- Job: rear shield of a servo motor. It holds the floating bearing and the resolver, and carries the terminal box.
- Datum: housing end face z = 0, z rearward; x right seen from the rear, y up.
- Housing: bore 49 H7, O-ring 46 x 1.5.
- Bearing 26 x 8 from z = −14, then 1.7 mm of spring and shim; 47 N across, 40 N along. Winding ends at z = −17.
- Resolver: rim 37 x 2.5 from z = −0.35, case 34.4 to z = 15.7; three M2 clamp screws on a 41 mm circle. Its 20 mm rotor stays on the shaft when the shield comes off.
- Tie rods M3 at (±23.5, ±14.6); 5 mm nuts seat at z = 42.5.
- Cover at z = 52: spigot 48.4, M3 at (±20, ±20).
- Box at y = 26.1: M3 at x ±12.2, z 10 and 44.5; earth M4 at x 11, z 37. Two sleeves under it, 17.7 x 9.7, locate it in the shield: one lies across at x 0, z 12, the other lengthwise at x −6.5, z 32.5.
- Five winding leads, up to 1.6 mm, and a resolver plug rise into the box.
- IP65; 8,000 a year.

The bearing, resolver and box all hang on this shield, and it must also conduct earth. A380 die casting forms the chamber and bosses; turning and milling finish the fits.

- A 4.5 mm spigot centres it in the housing and carries the O-ring groove.
- The bearing bore ends in a floor at z = −4.3, which takes the shim and spring.
- The web's hole is 21 mm, so the 20 mm resolver rotor passes through.
- The resolver's register is 2.35 mm deep for a 2.5 mm rim. The rim stands 0.15 mm proud, so clamps bear on it first.
- Winding leads pass a curved slot, 3 mm wide at 20.8 mm radius, between register and O-ring groove. Two 18 x 10 mm windows lead up into the box, one for the resolver's plug.
- Domed bosses fill the corner grooves behind z = 15 and give the cover screws their metal.
- The top is milled flat at 26.1 mm for the gasket and the bare earth contact.

The part in FreeCAD (millimetres):

```python
"""Rear shield. Here z runs rearward from the motor's flange face, so the housing's end face, the brief's z = 0, lies at z = 140; x and y are as in the brief."""

import math
import FreeCAD as App
import Part
from FreeCAD import Vector

FLANGE = 54
FLANGE_T = 7
STOCK, CAST_R = 0.5, 0.8  # on the cut faces, and in the inside corners, of die castings
LEAD_IN = 0.5
EDGE = 0.3
TAP_PAST = 0.8  # thread beyond the tip of an M3 screw, and drilled hole beyond the thread
M3_CLEAR = 3.4
BODY, LAND, GROOVE_R, BODY_EDGE_R = 53.4, 35.4, 5, 1.5
HOUSING_END = 140  # where the rear shield begins, just ahead of the box
FRONT_BORE = 48.4
STATOR_BORE = 49
TIE_X, TIE_Y, TIE_GRIP, TIE_L = 23.5, 14.6, 4.5, 185
TIE_PLACES = [(sx * TIE_X, sy * TIE_Y) for sx in (-1, 1) for sy in (-1, 1)]
TIE_NUT_GRIP = 5
TIE_Z = FLANGE_T - TIE_GRIP
TIE_NUT_Z = TIE_Z + TIE_L - TIE_NUT_GRIP
TIE_POCKET_D, TIE_RELIEF_D, TIE_RELIEF_L = 5.3, 4, 24
SPIGOT_L = 4.5
O_GROOVE_W = 2
O_GROOVE_DEEP = 1.15
O_GROOVE_FROM = 1
REAR_BEARING = (10, 15.1, 26)
BEARING_W = 8
BOSS_D = 33.4
REAR_BEARING_Z, REAR_BOSS_Z = 126, 125
WAVE_H, SHIM_T = 1.4, 0.3  # the washer is 3.2 high when free
WAVE_Z = REAR_BEARING_Z + BEARING_W
REAR_FLOOR_Z = WAVE_Z + WAVE_H + SHIM_T
WEB_HOLE_D, WEB_Z = 21, 142  # the shield comes off over the resolver's rotor
RESOLVER_D = 37
RESOLVER_RIM = 2.5
RIM_PROUD = 0.15  # the rim stands above the web, so that the clamps bear on it first
RESOLVER_Z = WEB_Z + RIM_PROUD - RESOLVER_RIM
CLAW_CIRCLE, CLAW_ANGLES = 41, (30, 150, 270)
SHIELD_END = 192
LUG_Z, LUG_AT, LUG_W, LUG_R = 188, 20, 51, 5.5
LUG_ROOT_R = 0.01  # where the lugs meet the lands
NOSE_R, NOSE_Z = 7, 155  # the domed boss that closes each corner groove
SHIELD_DRAFT, LUG_DRAFT, CHAMBER_DRAFT = 0.75, 1.5, 1
CHAMBER_D, WEB_FACE_D = 47.6, 45.4
LEAD_SLOT_R, LEAD_SLOT_W, LEAD_SLOT_ARC = 20.8, 3, 40
BOX_PAD = 26.1  # the milled face under the box, above the axis
COVER_T = 4
COVER_SCREW_L = 10
PRY_X, PRY_Y, PRY_W, PRY_DEEP, PRY_R = 24.6, 7.5, 6, 1.5, 2  # a notch on each side lets a blade under the cover
COVER_GRIP = COVER_SCREW_L - COVER_T
LUG_PLACES = [(sx * LUG_AT, sy * LUG_AT) for sx in (-1, 1) for sy in (-1, 1)]
BOX = 54
BOX_FRONT = 142
BOX_MID = BOX_FRONT + BOX / 2  # as long as it is wide
BASE_PLACES = [(x, y) for x in (-12.2, 12.2) for y in (-19, 15.5)]
PE_AT = (-11, 8)
WINDOW_W, WINDOW_L, WINDOW_R = 18, 10, 3  # with its grommet each passes the resolver's plug
STATOR_WINDOW, RESOLVER_WINDOW = (0, -17), (6.5, 3.5)  # the first lies across the box, the second along it
Z_AXIS = Vector(0, 0, 1)


def tan(degrees):
    return math.tan(math.radians(degrees))


def polar(radius, degrees, z=0):
    return Vector(radius * math.cos(math.radians(degrees)), radius * math.sin(math.radians(degrees)), z)


def line(start, end):
    return Part.LineSegment(start, end).toShape()


def arc(centre, start, end):
    """The shorter arc about centre from start to end."""
    radius = (start - centre).Length
    middle = centre + ((start + end) * 0.5 - centre).normalize() * radius
    return Part.Arc(start, middle, end).toShape()


def rounded(corners):
    """A closed wire through corners (point, radius), each rounded if its radius is not 0."""
    joints = []
    for i, (point, radius) in enumerate(corners):
        if not radius:
            joints.append((point, None, point))
            continue
        back = (corners[i - 1][0] - point).normalize()
        ahead = (corners[(i + 1) % len(corners)][0] - point).normalize()
        half = back.getAngle(ahead) / 2
        reach = radius / math.tan(half)
        middle = point + (back + ahead).normalize() * (radius / math.sin(half) - radius)
        joints.append((point + back * reach, middle, point + ahead * reach))
    edges = []
    for i, (start, middle, end) in enumerate(joints):
        if middle is not None:
            edges.append(Part.Arc(start, middle, end).toShape())
        edges.append(line(end, joints[(i + 1) % len(joints)][0]))
    return Part.Wire(edges)


def turned(*points):
    """A half section (radius, z), revolved about z; a third number rounds that corner."""
    corners = [(Vector(p[0], 0, p[1]), p[2] if len(p) == 3 else 0) for p in points]
    return Part.Face(rounded(corners)).revolve(Vector(0, 0, 0), Z_AXIS, 360)


def tapped(size, pitch, thread, drilled, point=140):
    """The room of a blind tapped hole whose mouth is at the origin and which runs toward -z."""
    core = (size - pitch) / 2
    return turned((0, 1), (size / 2, 1), (size / 2, -thread), (core, -thread), (core, -drilled), (0, -drilled - core * tan(90 - point / 2)))


def body_outline(grow, z):
    """The body's section, grown all round."""
    half, land = BODY / 2 + grow, LAND / 2 + grow
    edge, groove = BODY_EDGE_R + grow, GROOVE_R - grow
    corners = [(half, -land, edge), (half, land, edge), (land, land, groove),
               (land, half, edge), (-land, half, edge), (-land, land, groove),
               (-half, land, edge), (-half, -land, edge), (-land, -land, groove),
               (-land, -half, edge), (land, -half, edge), (land, -land, groove)]
    return rounded([(Vector(x, y, z), radius) for x, y, radius in corners])


SHIELD_GROW = (FLANGE - BODY) / 2  # at the parting line


def lug_outline(grow, z):
    """The section at the rear end, where lugs fill the corner grooves."""
    def swap(p):
        return Vector(p.y, p.x, p.z)

    edge_at = Vector(BODY / 2 - BODY_EDGE_R, LAND / 2 - BODY_EDGE_R, z)
    lug_at = Vector(LUG_W / 2 - LUG_R, LUG_W / 2 - LUG_R, z)
    root_x = LUG_W / 2 + SHIELD_GROW + LUG_ROOT_R
    root_reach = BODY_EDGE_R + SHIELD_GROW + LUG_ROOT_R
    root_at = Vector(root_x, edge_at.y + math.sqrt(root_reach ** 2 - (root_x - edge_at.x) ** 2), z)
    half, lug = BODY / 2 + grow, LUG_W / 2 + grow
    a = Vector(half, edge_at.y, z)
    b = edge_at + (root_at - edge_at).normalize() * (BODY_EDGE_R + grow)
    c = Vector(lug, root_at.y, z)
    d = Vector(lug, lug_at.y, z)
    quarter = [line(Vector(half, -edge_at.y, z), a), arc(edge_at, a, b), arc(root_at, b, c), line(c, d),
               arc(lug_at, d, swap(d)),
               line(swap(d), swap(c)), arc(swap(root_at), swap(c), swap(b)), arc(swap(edge_at), swap(b), swap(a))]
    return Part.Wire([e.rotated(Vector(0, 0, 0), Z_AXIS, angle) for angle in (0, 90, 180, 270) for e in quarter])


REAR_SPIGOT_R, REAR_SPIGOT_Z = STATOR_BORE / 2, HOUSING_END - SPIGOT_L
REAR_GROOVE_R, REAR_GROOVE_Z = STATOR_BORE / 2 - O_GROOVE_DEEP, HOUSING_END - O_GROOVE_FROM - O_GROOVE_W
REAR_SPIGOT = [(BOSS_D / 2 + 1.5, REAR_SPIGOT_Z), (REAR_SPIGOT_R - LEAD_IN, REAR_SPIGOT_Z), (REAR_SPIGOT_R, REAR_SPIGOT_Z + LEAD_IN),
               (REAR_SPIGOT_R, HOUSING_END), (FLANGE * 0.65, HOUSING_END)]
REAR_SEAT = [(REAR_BEARING[2] / 2 + LEAD_IN, REAR_BOSS_Z), (REAR_BEARING[2] / 2, REAR_BOSS_Z + LEAD_IN), (REAR_BEARING[2] / 2, REAR_FLOOR_Z), (WEB_HOLE_D / 2, REAR_FLOOR_Z)]
RESOLVER_SEAT = [(WEB_FACE_D / 2, WEB_Z + 2), (WEB_FACE_D / 2, WEB_Z), (RESOLVER_D / 2 + EDGE, WEB_Z), (RESOLVER_D / 2, WEB_Z - EDGE),
                 (RESOLVER_D / 2, RESOLVER_Z), (RESOLVER_D / 2 - 2, RESOLVER_Z)]
COVER_SEAT = [(FRONT_BORE / 2 + EDGE, SHIELD_END), (FRONT_BORE / 2, SHIELD_END - 0.9), (FRONT_BORE / 2, SHIELD_END - SPIGOT_L - EDGE), (CHAMBER_D / 2 - 0.2, SHIELD_END - SPIGOT_L - 0.9)]


def lead_slot(z):
    first, last = 90 - LEAD_SLOT_ARC / 2, 90 + LEAD_SLOT_ARC / 2
    inner, outer = LEAD_SLOT_R - LEAD_SLOT_W / 2, LEAD_SLOT_R + LEAD_SLOT_W / 2
    first_tip = polar(LEAD_SLOT_R, first, z) + polar(LEAD_SLOT_W / 2, first - 90)
    last_tip = polar(LEAD_SLOT_R, last, z) + polar(LEAD_SLOT_W / 2, last + 90)
    return Part.Wire([
        Part.Arc(polar(outer, first, z), polar(outer, 90, z), polar(outer, last, z)).toShape(),
        Part.Arc(polar(outer, last, z), last_tip, polar(inner, last, z)).toShape(),
        Part.Arc(polar(inner, last, z), polar(inner, 90, z), polar(inner, first, z)).toShape(),
        Part.Arc(polar(inner, first, z), first_tip, polar(outer, first, z)).toShape(),
    ])


def rear_shield_casting():
    """The die casting, with stock on every face that is cut. The die parts at the front of the lugs."""
    end, boss, seat, register = SHIELD_END + STOCK, BOSS_D / 2, REAR_BEARING[2] / 2 - STOCK, RESOLVER_D / 2 - STOCK
    face, web = REAR_SPIGOT_Z - STOCK, WEB_Z + STOCK
    spigot, joint, floor = REAR_SPIGOT_R + STOCK, HOUSING_END - STOCK, REAR_FLOOR_Z - STOCK
    body = Part.makeLoft([body_outline(SHIELD_GROW, LUG_Z),
                          body_outline(SHIELD_GROW - (LUG_Z - joint) * tan(SHIELD_DRAFT), joint)], True, True)
    lugs = Part.makeLoft([lug_outline(SHIELD_GROW, LUG_Z),
                          lug_outline(SHIELD_GROW - (end - LUG_Z) * tan(LUG_DRAFT), end)], True, True)
    # the boss of each cover screw lies in a groove and runs out in a dome
    nose = turned((0, LUG_Z), (NOSE_R, LUG_Z), (NOSE_R - 0.7, NOSE_Z, NOSE_R - 1.5), (0, NOSE_Z))
    noses = [nose.translated(Vector(sx * LAND / 2, sy * LAND / 2, 0)) for sx in (-1, 1) for sy in (-1, 1)]
    front = turned((0, HOUSING_END), (spigot + 1, HOUSING_END), (spigot + 1, joint), (spigot + 0.2, joint, CAST_R), (spigot, face), (boss + 0.3, face, CAST_R),
                   (boss, REAR_BOSS_Z), (seat, REAR_BOSS_Z), (seat - 0.3, floor, CAST_R), (0, floor))
    chamber = turned((0, end), (CHAMBER_D / 2, end), (CHAMBER_D / 2 - (end - web) * tan(CHAMBER_DRAFT), web, CAST_R), (register, web), (register - 0.2, RESOLVER_Z + STOCK, CAST_R),
                     (register - 1.4, RESOLVER_Z + STOCK), (register - 2.2, RESOLVER_Z - 1, CAST_R), (0, RESOLVER_Z - 1))
    return body.multiFuse([lugs, front] + noses).removeSplitter().cut(chamber)


def under_box(x, y):
    """A point of the face under the box, seen from above with the rear end up."""
    return Vector(-x, BOX_PAD, BOX_MID + y)


def window(at, width, length):
    x, y = at
    corners = [(x - width / 2, y - length / 2), (x + width / 2, y - length / 2), (x + width / 2, y + length / 2), (x - width / 2, y + length / 2)]
    return Part.Face(rounded([(under_box(*corner), WINDOW_R) for corner in corners])).extrude(Vector(0, -9, 0))


far = FLANGE * 0.65
cuts = [
    turned(*REAR_SPIGOT, (far, REAR_BOSS_Z), (REAR_SPIGOT[0][0], REAR_BOSS_Z)),
    turned(*REAR_SEAT, (WEB_HOLE_D / 2, RESOLVER_Z), *RESOLVER_SEAT[::-1], (0, RESOLVER_SEAT[0][1]), (0, REAR_BOSS_Z)),
    turned(*COVER_SEAT, (0, COVER_SEAT[-1][1]), (0, SHIELD_END)),
]

# O-ring groove
cuts.append(turned((REAR_GROOVE_R, REAR_GROOVE_Z), (REAR_GROOVE_R + 3, REAR_GROOVE_Z),
                   (REAR_GROOVE_R + 3, REAR_GROOVE_Z + O_GROOVE_W), (REAR_GROOVE_R, REAR_GROOVE_Z + O_GROOVE_W)))

# faces for the cover and the box
cuts.append(Part.makeBox(2 * FLANGE, 2 * FLANGE, 2, Vector(-FLANGE, -FLANGE, SHIELD_END)))
cuts.append(Part.makeBox(FLANGE, 2, FLANGE, Vector(-FLANGE / 2, BOX_PAD, HOUSING_END)))

# way for the stator's leads
cuts.append(Part.Face(lead_slot(REAR_BOSS_Z)).extrude(Vector(0, 0, WEB_Z - REAR_BOSS_Z)))

for angle in CLAW_ANGLES:
    cuts.append(Part.makeCylinder(1, WEB_Z - REAR_BOSS_Z, polar(CLAW_CIRCLE / 2, angle, REAR_BOSS_Z)))  # M2

for x, y in TIE_PLACES:
    cuts.append(Part.makeCylinder(M3_CLEAR / 2, SHIELD_END - REAR_BOSS_Z, Vector(x, y, REAR_BOSS_Z)))
    cuts.append(Part.makeCylinder(TIE_POCKET_D / 2, SHIELD_END - TIE_NUT_Z, Vector(x, y, TIE_NUT_Z)))
    cuts.append(Part.makeCylinder(TIE_RELIEF_D / 2, TIE_RELIEF_L, Vector(x, y, HOUSING_END)))

cover_hole = tapped(3, 0.5, COVER_GRIP + TAP_PAST, COVER_GRIP + 2 * TAP_PAST)
for x, y in LUG_PLACES:
    cuts.append(cover_hole.translated(Vector(x, y, SHIELD_END)))

# pry notches
pry_corners = [(PRY_X, PRY_Y - PRY_W / 2), (PRY_X + PRY_W, PRY_Y - PRY_W / 2), (PRY_X + PRY_W, PRY_Y + PRY_W / 2), (PRY_X, PRY_Y + PRY_W / 2)]
notch = Part.Face(rounded([(Vector(x, y, SHIELD_END), PRY_R) for x, y in pry_corners])).extrude(Vector(0, 0, -PRY_DEEP))
cuts += [notch, notch.rotated(Vector(0, 0, 0), Z_AXIS, 180)]

# under the box: windows, M3 for the base, M4 for the earth screw
cuts.append(window(STATOR_WINDOW, WINDOW_W, WINDOW_L))
cuts.append(window(RESOLVER_WINDOW, WINDOW_L, WINDOW_W))
for place in BASE_PLACES:
    cuts.append(Part.makeCylinder(1.5, 9, under_box(*place), Vector(0, -1, 0)))
cuts.append(Part.makeCylinder(2, 9, under_box(*PE_AT), Vector(0, -1, 0)))

shield = rear_shield_casting()
for tool in cuts:
    shield = shield.cut(tool)

result = shield.removeSplitter()
Part.show(result)
```
